At the top rear of a delivery robot's shelf rack, a steel crossbar ties two upright posts together. This part joins one end of the bar to its post, and it must come apart for assembly. Origin: the bar's centre line.

- The crossbar is a tube, 31.8 mm high and 19 mm deep, with walls of 1.2 mm. It is cut to suit this part.
- The post offers two M5 rivet nuts, 22.5 mm above and below the centre line, with flat heads.
- The screws are driven from the crossbar's side. Their heads are 8.5 mm across.
- A sideways push on the loaded rack brings 20 N m to this joint, bending it up and down.
- It is visible from behind, so nothing should stand out ahead of or behind the bar.
- 2,000 a year.

A small flat plate across the tube's end is the shortest way from the bar to the two nuts. It is laser-cut from 3.04 mm S235, 58 mm high and exactly as deep as the bar, 19.05 mm.

The moment pulls on one screw with 20 / 0.045 = 444 N. That screw sits 8.4 mm beyond the end of the welds, which stop where the tube's corners begin to round, so the plate bends with 3.7 N m. Its section modulus of 29 mm³ gives about 127 MPa, a little over half of the yield strength.

The plate is welded only along the tube's two upright sides. A seam across top or bottom would run into the screw heads, which are just 2.4 mm from the tube.

The holes are 5.5 mm. Corners of 3 mm radius and tumbling remove sharp edges, and white powder follows welding.

The model, in FreeCAD:

```python
"""End plate. Welded along the crossbar's two sides only, so that no seam lies under a screw's head."""

import FreeCAD as App
import Part
from FreeCAD import Vector

PLATE_T = 3.04
TUBE_B = 19.05
CLEAR = {3: 3.4, 4: 4.5, 5: 5.5, 6: 6.6, 8: 9}  # ISO 273 medium
SIDES = (-1, 1)
END_PLATE_L, END_SCREW_PITCH = 58, 45


def drill(shape, places, d):
    """Holes square to the plate, right through."""
    holes = [Part.makeCylinder(d / 2, PLATE_T + 2, Vector(x, y, -1)) for x, y in places]
    return shape.cut(holes)


plate = Part.makeBox(TUBE_B, END_PLATE_L, PLATE_T, Vector(-TUBE_B / 2, -END_PLATE_L / 2, 0))
corners = [e for e in plate.Edges if e.BoundBox.ZLength > PLATE_T / 2]
plate = plate.makeFillet(3, corners)
plate = drill(plate, [(0, e * END_SCREW_PITCH / 2) for e in SIDES], CLEAR[5])

result = plate
Part.show(result)
```
